Twelve screw terminals on the front of a drive carry up to 700 V. Guard them against fingers, but let a screwdriver in and the wires out to the left.

Datum: the drive's front right bottom corner; x right, y back from the front face, z up, in mm. The screws, 7 across, stand at x = -47.8, from z = 170.3 down in steps of 13, with their heads at y = 11.4. The terminal block's left side is x = -56.5; wires cross it just in front of y = 16.

The opening in the front cover runs from z = 17 to 180.2 and ends on the right at x = -35.9; it is open to the left. Its bottom lip is 2.2 thick, with free space behind it down to z = 12.3 between x = -55.5 and -40. At x = -73, z = 189 there is a 2.3 hole for a tapping screw, in a seat at y = 5. This seat is sunk into the front face up to z = 197.7 and ends on the right at x = -63.6; it is open to the opening below and to the left, where the front cover ends at x = -82.7.

Nothing may stand out of the front face. Quantity: 5,000 a year.

The cover comes off whenever a wire is changed, so I want only one screw to undo. A hook at the bottom drops about 4 mm behind the opening's lip. The cover then swings shut, and a screw at the top left holds it. That screw sits in a cup, with its head 0.6 mm behind the front face.

I mould it in PC V0, which is tough and flame retardant, as a plate 2 mm thick. Twelve oblong holes of 11 x 7.5 mm lie over the terminals. They pass a screwdriver, and are too small for a 12 mm test finger.

The left side stays open for the wires, so a rib 1.4 mm thick runs down behind the plate, just left of the terminal block. It ends at y = 11.5 and leaves the wires a gap of 4.5 mm, too narrow for a finger. The same rib stiffens the long plate between hook and screw. Rib and cup are filleted at the root.

The part in FreeCAD (millimetres):

```python
"""Terminal cover."""

import math
import FreeCAD as App
import Part
from FreeCAD import Vector

WALL = 2.2
FRONT_W = 83
BAY_X = -36.3
BAY_Z = (17.4, 179.8)
EAR_SEAT, LID_SCREW = (-63.6, 197.7, 5), (-73, 189)  # right edge, top, depth
LID_X, LID_T, LID_HOOK, HOOK_H = -74.5, 2, (-54, -41), 4.4
SKIRT_X, SKIRT_Y = (-58.6, -57.2), 11.5  # a rib behind the terminal cover stiffens it, and leaves the wires a gap that no finger enters
POLES_J1, POLE_TOP, POLE_PITCH, POLE_X, POLE_HOLE = 12, 170.3, 13, -47.8, (11, 7.5)
POLE_ZS = [POLE_TOP - POLE_PITCH * k for k in range(POLES_J1)]


def at_x(x):
    """Sketch plane with y and z; it faces +x."""
    return App.Placement(Vector(x, 0, 0), App.Rotation(Vector(1, 1, 1), 120))


def at_y(y):
    """Sketch plane with x and z; it faces -y."""
    return App.Placement(Vector(0, y, 0), App.Rotation(Vector(1, 0, 0), 90))


def outline(plane, *points):
    """A closed outline through points (u, v) or (u, v, corner radius)."""
    corners = []
    for i, point in enumerate(points):
        p = Vector(point[0], point[1], 0)
        if len(point) < 3:
            corners.append((p, None, p))
            continue
        radius = point[2]
        before, after = points[i - 1], points[(i + 1) % len(points)]
        a = (Vector(before[0], before[1], 0) - p).normalize()
        b = (Vector(after[0], after[1], 0) - p).normalize()
        half = a.getAngle(b) / 2
        setback = radius / math.tan(half)
        middle = p + (a + b).normalize() * (radius / math.sin(half) - radius)
        corners.append((p + a * setback, middle, p + b * setback))
    edges = []
    for i, (start, middle, end) in enumerate(corners):
        edges.append(Part.LineSegment(corners[i - 1][2], start).toShape())
        if middle is not None:
            edges.append(Part.Arc(start, middle, end).toShape())
    face = Part.Face(Part.Wire(edges))
    face.Placement = plane
    return face


def panel(plane, u0, u1, v0, v1):
    return outline(plane, (u0, v0), (u1, v0), (u1, v1), (u0, v1))


def oblongs(plane, spans, width):
    """Round-ended slots, each (from, to, across)."""
    r = width / 2
    faces = []
    for a, b, across in spans:
        p1, p2 = Vector(a + r, across - r, 0), Vector(b - r, across - r, 0)
        p3, p4 = Vector(b - r, across + r, 0), Vector(a + r, across + r, 0)
        faces.append(Part.Face(Part.Wire([
            Part.LineSegment(p1, p2).toShape(),
            Part.Arc(p2, Vector(b, across, 0), p3).toShape(),
            Part.LineSegment(p3, p4).toShape(),
            Part.Arc(p4, Vector(a, across, 0), p1).toShape(),
        ])))
    slots = Part.Compound(faces)
    slots.Placement = plane
    return slots


def make_terminal_cover():
    right, (bottom, top), (seat_x, seat_z, seat_y) = BAY_X, BAY_Z, EAR_SEAT
    screw_x, screw_z = LID_SCREW
    y_dir = Vector(0, 1, 0)

    cover = outline(at_y(0), (LID_X, bottom, 1), (right, bottom, 1.5), (right, top, 1.5), (seat_x - 0.3, top, 1.5), (seat_x - 0.3, seat_z - 0.3, 2.5),
                    (1 - FRONT_W, seat_z - 0.3, 1), (1 - FRONT_W, top + 1.5, 1.5), (LID_X, top + 0.5, 1.5)).extrude(y_dir * LID_T)

    # screw boss, filleted at its root
    depth = seat_y - LID_T
    draft = depth * math.tan(math.radians(2))
    boss_r, recess_r = 11.6 / 2, 8.4 / 2
    boss = Part.makeCone(boss_r, boss_r - draft, depth, Vector(screw_x, LID_T, screw_z), y_dir)
    cover = cover.fuse(boss).removeSplitter()
    root = [e for e in cover.Edges
            if isinstance(e.Curve, Part.Circle) and abs(e.Curve.Radius - boss_r) < 1e-3
            and e.Curve.Center.distanceToPoint(Vector(screw_x, LID_T, screw_z)) < 1e-3]
    cover = cover.makeFillet(LID_T / 2, root)

    screw = Vector(screw_x, 0, screw_z)
    cover = cover.cut(Part.makeCone(recess_r, recess_r - draft, depth, screw, y_dir))
    cover = cover.cut(Part.makeCylinder(3.3 / 2, seat_y, screw, y_dir))

    holes = oblongs(at_y(0), [(POLE_X - POLE_HOLE[0] / 2, POLE_X + POLE_HOLE[0] / 2, z) for z in POLE_ZS], POLE_HOLE[1])
    cover = cover.cut(holes.extrude(y_dir * LID_T).Solids)

    hook = outline(at_x(LID_HOOK[0]), (LID_T, bottom + 2.1), (LID_T, bottom), (WALL + 0.2, bottom), (WALL + 0.3, bottom - HOOK_H), (WALL + 1.8, bottom - HOOK_H),
                   (WALL + 1.8, bottom + 2)).extrude(Vector(LID_HOOK[1] - LID_HOOK[0], 0, 0))
    cover = cover.fuse(hook).removeSplitter()

    # tapered skirt, filleted along both sides of its root
    inset = (SKIRT_Y - LID_T) * math.tan(math.radians(1))
    skirt_root = panel(at_y(LID_T), *SKIRT_X, bottom + 0.5, top - 0.5)
    skirt_tip = panel(at_y(SKIRT_Y), SKIRT_X[0] + inset, SKIRT_X[1] - inset, bottom + 0.5 + inset, top - 0.5 - inset)
    skirt = Part.makeLoft([skirt_root.OuterWire, skirt_tip.OuterWire], True, True)
    cover = cover.fuse(skirt).removeSplitter()
    root = [e for e in cover.Edges
            if abs(e.CenterOfMass.y - LID_T) < 1e-3
            and min(abs(e.CenterOfMass.x - x) for x in SKIRT_X) < 1e-3
            and abs(e.Length - (top - bottom - 1)) < 1e-3]
    return cover.makeFillet(LID_T / 4, root)


result = make_terminal_cover()
Part.show(result)
```
